This is the outer bone of a prosthetic middle finger, between a metal fork and a soft fingertip. Lengths run from the middle joint's axis toward the tip; heights are toward the finger's back.

- Fork: end face at 12.5 mm, 16 mm wide, from -4.8 to 3.8 mm high, with a ridge 12 mm wide above it up to 5.8. A tongue 6 x 4.4 mm with 1 mm corners stands 2.5 mm out of it, centred at height -1.2, with an M2 thread along its middle.
- Fingertip: a stretchy cap, 12.5 mm long, that must end at 41 mm. Its mouth is 14.2 mm wide, from -6.2 to 5.2 mm high. Its cavity is 6.5 mm deep and centred at -1.2, with a neck 8.6 x 5.6 mm for the first 2 mm and then an undercut 0.8 mm deep all round.
- Load: 59 N upward at 35 mm.
- 200 a year.

A tapered, rounded body with an undercut end, 200 times a year, suits sintered PA12: it needs no mould and no draft.

The body starts at the fork's face, 16.2 mm wide and from -6.5 to 5.9 mm high, and runs to the cap's mouth at 28.5 mm, where it is flush. A socket with 0.2 mm of play takes the tongue, which stops it turning. One M2 x 8 screw holds it, its head seated at 18 mm. The screw goes in through a 4.1 mm bore from the tip, which the cap then hides.

The load tips the segment about the fork's upper edge, 7 mm from the screw: 59 x 22.5 / 7 = 190 N, or 28 MPa under the head, which PA12 bears.

The core for the cap is 0.1 mm a side larger than the cavity, so the cap sits stretched behind the barb. At its neck, 8.8 x 5.8 mm round the bore, the load bends it with about 11 MPa.

The model, in build123d:

```python
"""Long end segment."""

import math
from bisect import bisect
from itertools import accumulate
from build123d import *

CLEARANCE = {2: 2.2, 2.5: 2.7, 3: 3.2, 4: 4.3}  # holes for metric screws
FORK_END = 12.5
TONGUE_W, TONGUE_H, TONGUE_R, TONGUE_L, TIP_SCREW_Z = 6, 4.4, 1, 2.5, -1.2
TIP_SCREW_X, TIP_SCREW_BORE, PRINT_PLAY = 18, 4.1, 0.2
TIP_L = {"long": 41, "medium": 36, "short": 26.5}
TIP_ROOT = (8.1, -6.5, 5.9)  # half width, bottom, top
CAP_L = 12.5
CAP_ROWS = [(0, 7.1, -6.2, 5.2), (4, 6.8, -6.1, 4.7), (7.5, 6.3, -5.6, 4), (9.8, 5.4, -4.7, 3.1), (11.3, 4, -3.4, 2.1), (12.1, 2.5, -2.2, 1.1),
            (CAP_L, 0.8, -1.0, 0.0)]
CORE_W = 8.8
CORE_H = 5.8
CORE_R = 2.2
CORE_L = 6.5
CORE_NECK_L = 2
CORE_BARB = 0.8


def even(rows, count):
    """Rows at even steps, on curves that pass through the given ones and never overshoot them."""
    steps = [math.hypot(b[0] - a[0], max(abs(v - u) for u, v in zip(a[1:5], b[1:5]))) for a, b in zip(rows, rows[1:])]
    rates = [[(v - u) / h for u, v in zip(a, b)] for a, b, h in zip(rows, rows[1:], steps)]
    slopes = [rates[0], *([2 * p * q / (p + q) if p * q > 0 else 0 for p, q in zip(a, b)] for a, b in zip(rates, rates[1:])), rates[-1]]
    out = []
    for i in range(count):
        s, k = i * sum(steps) / (count - 1), 0
        while k < len(steps) - 1 and s > steps[k]:
            s, k = s - steps[k], k + 1
        t, h = s / steps[k], steps[k]
        out.append([(1 + 2 * t) * (1 - t) ** 2 * a + t * (1 - t) ** 2 * h * p + t * t * (3 - 2 * t) * b + t * t * (t - 1) * h * q
                    for a, b, p, q in zip(rows[k], rows[k + 1], slopes[k], slopes[k + 1])])
    return out


def section(plane, left, right, low, high, mid, fullness, points=12, relief=lambda u: 0):
    """A rounded outline on a plane, widest at mid. fullness (upper left, upper right, lower): 2 is an ellipse, 5 nearly square. relief lowers the upper half."""
    centre, half, edges = (left + right) / 2, (right - left) / 2, []
    for sign, top, powers, count in ((1, high, (fullness[1], fullness[0]), points), (-1, low, (fullness[2],) * 2, 12)):
        fine = []
        for k in range(401):
            t, n = k * math.pi / 400, powers[k > 200]
            u = centre + sign * half * math.copysign(abs(math.cos(t)) ** (2 / n), math.cos(t))
            rise = math.sin(t) ** (2 / n) if 0 < k < 400 else 0
            fine.append(Vector(u, mid + (top - mid - (relief(u) if sign > 0 else 0)) * rise))
        run = [0, *accumulate((b - a).length for a, b in zip(fine, fine[1:]))]
        spots = [(bisect(run, s := run[-1] * k / count) - 1, s) for k in range(1, count)]
        through = [fine[0], *(fine[i] + (fine[i + 1] - fine[i]) * ((s - run[i]) / (run[i + 1] - run[i])) for i, s in spots), fine[-1]]
        edges.append(Edge.make_spline(through, [Vector(0, s * sign * run[-1] / count) for s in (1, -1)], parameters=list(range(count + 1)), scale=False))
    return plane * Wire(edges)


def digit_body(rows, fullness, count, mid=None):
    """A smooth solid along x through rows (x, half width, bottom, top)."""
    widest = lambda low, high: (low + high) / 2 if mid is None else mid(low, high)
    return Solid.make_loft([section(Plane.YZ.offset(x), -w, w, low, high, widest(low, high), (fullness,) * 3) for x, w, low, high in even(rows, count)])


def tongue_outline(play=0):
    with BuildSketch(Plane.YZ.offset(FORK_END), mode=Mode.PRIVATE) as tongue:
        with Locations((0, TIP_SCREW_Z)):
            RectangleRounded(TONGUE_W + play, TONGUE_H + play, TONGUE_R)
    return tongue.sketch


def cap_core(start, less=0):
    """The core that a finger cap is pulled over, barbed all round; the cap's cavity is smaller by so much a side."""
    def outline(x, grow):
        with BuildSketch(Plane.YZ.offset(start + x), mode=Mode.PRIVATE) as shape:
            with Locations((0, TIP_SCREW_Z)):
                RectangleRounded(CORE_W + 2 * (grow - less), CORE_H + 2 * (grow - less), CORE_R + grow - less)
        return shape.sketch

    with BuildPart(mode=Mode.PRIVATE) as core:
        extrude(outline(0, 0), CORE_NECK_L)
        loft([outline(CORE_NECK_L, CORE_BARB), outline(CORE_L, -0.1)])
    return core.part


length = TIP_L["long"]

start = length - CAP_L
with BuildPart() as segment:
    add(digit_body([(FORK_END, *TIP_ROOT), (start, *CAP_ROWS[0][1:])], 2.7, 2))
    add(cap_core(start))
    extrude(tongue_outline(PRINT_PLAY), TONGUE_L + PRINT_PLAY, mode=Mode.SUBTRACT)
    with Locations(Plane.YZ.offset(length)):
        with Locations((0, TIP_SCREW_Z)):
            CounterBoreHole((CLEARANCE[2] + PRINT_PLAY) / 2, TIP_SCREW_BORE / 2, length - TIP_SCREW_X)

result = segment.part
```
